- Cools the motor power board of a quadcopter, which loses about 14 W in loaded hover. Its leads and its other face shed part of that.
- Datum: board centre and upper face; y runs with the air in forward flight.
- Twelve transistors, 1 mm high, at x = ±14.5, y = ±2.9, ±8.7 and ±21.2 mm. Each takes a 5 x 5 x 1 mm thermal pad, centred at x = ±14 mm.
- Bare copper at y = ±15.25 takes two pads, 20 x 5 x 2 mm.
- Four rubber grommets, 6 mm across, on a 30.5 mm square.
- Motor leads cross above. Their undersides are 4.7 mm up at x = ±11, 4.0 at ±14 and 3.1 at ±16.5.
- Weight matters.
- 12,000 a year.

Constant section along the airflow suggests an extrusion, cut to length. 6063-T6 extrudes well in thin fins and conducts heat well. Sawing and one milling set-up finish the shape, then it is anodised.

The base is 33 x 48 x 1 mm, enough to cover all twelve pads. It rests 2 mm above the board, so its top is at 3 mm and just passes under the leads at its edges.

Eight fins, 1 mm thick and 1.5 mm high at 3 mm pitch, reach 4.5 mm. The outermost ends at x = 11, about 0.2 mm under the leads. One more on each side would reach x = 14 and strike them. With their corners rounded, the fins add about 18 mm of surface to a 33 mm wide top.

Notches 6.8 mm wide, open to the sides, clear the grommets by 0.4 mm and stop short of the fins.

CAD program (build123d, mm):

```python
"""Heat spreader. z = 0 is its underside, 2 mm above the board's upper face."""

import math
from build123d import *

STACK_PITCH = 30.5  # standard flight stack, M3 on a 30.5 mm square
SPREADER_SIZE = (33, 48)
SPREADER_THICK = 1
SPREADER_NOTCH = 6.8
SPREADER_FINS, SPREADER_PITCH, SPREADER_FIN, SPREADER_R = 8, 3, 1.5, 0.4


def rounded(corners, radius=0):
    """A face through corners (x, y) or (x, y, radius)."""
    spots, arcs = [Vector(c[0], c[1]) for c in corners], []
    for k, corner in enumerate(corners):
        r, at = corner[2] if len(corner) > 2 else radius, spots[k]
        back, on = (spots[k - 1] - at).normalized(), (spots[(k + 1) % len(spots)] - at).normalized()
        half = math.acos(back.dot(on)) / 2
        arcs.append((at + back * (r / math.tan(half)), at + (back + on).normalized() * (r / math.sin(half) - r), at + on * (r / math.tan(half))))
    edges = []
    for before, arc in zip(arcs[-1:] + arcs, arcs):
        if (arc[0] - before[2]).length > 1e-6:
            edges.append(Edge.make_line(before[2], arc[0]))
        if (arc[2] - arc[0]).length > 1e-6:
            edges.append(Edge.make_three_point_arc(*arc))
    face = Face(Wire(edges))
    return face if face.normal_at().Z > 0 else -face


def left(corners):
    """The same corners on the left side, in running order."""
    return [(-c[0], *c[1:]) for c in corners[::-1] if c[0]]


def whole(half):
    return half + left(half)


def square(pitch, y=0):
    return [(a * pitch / 2, y + b * pitch / 2) for a in (-1, 1) for b in (-1, 1)]


STACK_SPOTS = square(STACK_PITCH)


def spreader_section():
    """It lies on all twelve high-side transistors; its fins run with the air, and pass under the motor leads."""
    edge, half, tip = SPREADER_SIZE[0] / 2, SPREADER_THICK / 2, SPREADER_THICK + SPREADER_FIN
    fins = [corner for x in [(k - 0.5) * SPREADER_PITCH for k in range(SPREADER_FINS // 2, 0, -1)]
            for corner in ((x + half, SPREADER_THICK), (x + half, tip), (x - half, tip), (x - half, SPREADER_THICK))]
    return rounded(whole([(edge, 0), (edge, SPREADER_THICK), *fins]), SPREADER_R)


def spreader_notches():
    """Round the grommets."""
    with BuildSketch(mode=Mode.PRIVATE) as notches:
        for x, y in STACK_SPOTS:
            SlotCenterPoint((x + math.copysign(SPREADER_NOTCH / 2, x), y), (x, y), SPREADER_NOTCH)
    return notches.faces()


with BuildPart() as spreader:
    extrude(Plane.XZ * spreader_section(), SPREADER_SIZE[1] / 2, both=True)
    extrude(spreader_notches(), SPREADER_THICK, dir=(0, 0, 1), mode=Mode.SUBTRACT)

result = spreader.part
```
